- Bell crank that raises a mower's deck; it swings 47° about a fixed pivot.
- Datum: pivot centre, seen from the side, with the deck at a 130 mm cut. The pivot is a bronze bush, 18 mm outside, whose barrel is 9 mm long between its flange and a washer.
- Deck pin, 10 mm: at 190 mm, pointing rearward and 13° down. The deck's lug hangs on it 15 mm inboard of the crank, centre to centre.
- Push pin, 10 mm: at 63.5 mm, 9° forward of straight up. A fork with a 10 mm gap straddles the crank here; its floor is 40 mm behind the pin. The actuator pushes on the same pin 29 mm outboard of the crank, centre to centre, and an ear welded to the tube holds the pin's outer end.
- A 22 mm tube that ties it to its opposite number: at 98 mm, 14° forward of straight up, welded.
- Loads: 440 N at the deck pin; 1,520 N at the push pin if one actuator holds the deck alone.
- Rain and grass. 1,000 a year.

All the forces run parallel to one plane, so the crank is a flat plate, laser-cut from S235, with the bush and pin holes reamed. At 8 mm thick it floats 1 mm on the bush and has 1 mm at each side in the fork.

The outline follows the loads: a hub of 22 mm radius, tapering to an eye of 13 mm at the deck pin, where the bending ends. The upper arm keeps nearly its full width up to 20 mm radius, because it holds both the push pin and the tube. That leaves 19 mm of metal between those two holes. A 12 mm fillet eases the inner corner between the arms.

Across the hub, less the 18 mm hole, the section modulus is 2,405 mm³. The deck pin gives 440 x 190 = 84 N m, or 35 MPa. One actuator alone gives 1,520 x 63.5 = 97 N m, or 40 MPa. The deck's lug, 15 mm to the side, adds 440 x 15 = 6.6 N m, which bends the hub across its thickness: on 26 x 8² / 6 = 277 mm³ that is 24 MPa. Together they make 64 MPa, well under the 235 MPa at which S235 yields. The ear keeps the actuator from prying the push pin sideways in the plate. The tube's hole is 22.4 mm, which lets the tube turn for alignment before welding.

The model, in build123d:

```python
"""Front crank."""

from math import acos, atan2, cos, degrees, hypot, radians, sin
from build123d import *

HEAVY = 8
ARM, ARM_DROP, LEVER, LEVER_LEAN, TIE, TIE_LEAN = 190, 13, 63.5, 9, 98, 14
CRANK_HUB_R, CRANK_EYE_R, PIN_HOLE = 22, 13, 10
CROSS_HOLE = 22.4
BUSH_D = 18


def polar(r, angle, about=(0, 0)):
    return (about[0] + r * cos(radians(angle)), about[1] + r * sin(radians(angle)))


def around(*circles):
    """The face that a band encloses round circles (x, y, r), listed anticlockwise."""
    pairs = list(zip(circles, circles[1:] + circles[:1]))
    leave = [degrees(atan2(b[1] - a[1], b[0] - a[0]) - acos((a[2] - b[2]) / hypot(b[0] - a[0], b[1] - a[1]))) for a, b in pairs]
    with BuildSketch(mode=Mode.PRIVATE) as sketch:
        with BuildLine():
            for (a, b), first, last in zip(pairs, leave, leave[1:] + leave[:1]):
                Line(polar(a[2], first, a), polar(b[2], first, b))
                CenterArc(b[:2], b[2], first, (last - first) % 360)
        make_face()
    return sketch.sketch


def holes(d, places, on=Plane.XY, span=(-20, 20)):
    extrude([on * Pos(p[0], p[1], span[0]) * Face(Wire.make_circle(d / 2)) for p in places], span[1] - span[0], dir=on.z_dir, mode=Mode.SUBTRACT)


ARM_END, LEVER_END, TIE_END = polar(ARM, 180 + ARM_DROP), polar(LEVER, 90 - LEVER_LEAN), polar(TIE, 90 - TIE_LEAN)
top = TIE_END
top_r = 20

with BuildPart() as part:
    with BuildSketch():
        add(around((0, 0, CRANK_HUB_R), (*ARM_END, CRANK_EYE_R)))
        add(around((0, 0, CRANK_HUB_R), (*top, top_r)))
        fillet(vertices().sort_by_distance((-CRANK_HUB_R, CRANK_HUB_R))[0], 12)
    extrude(amount=HEAVY / 2, both=True)
    holes(BUSH_D, [(0, 0)])
    holes(PIN_HOLE, [ARM_END, LEVER_END])
    if top == TIE_END:
        holes(CROSS_HOLE, [TIE_END])

result = part.part
```
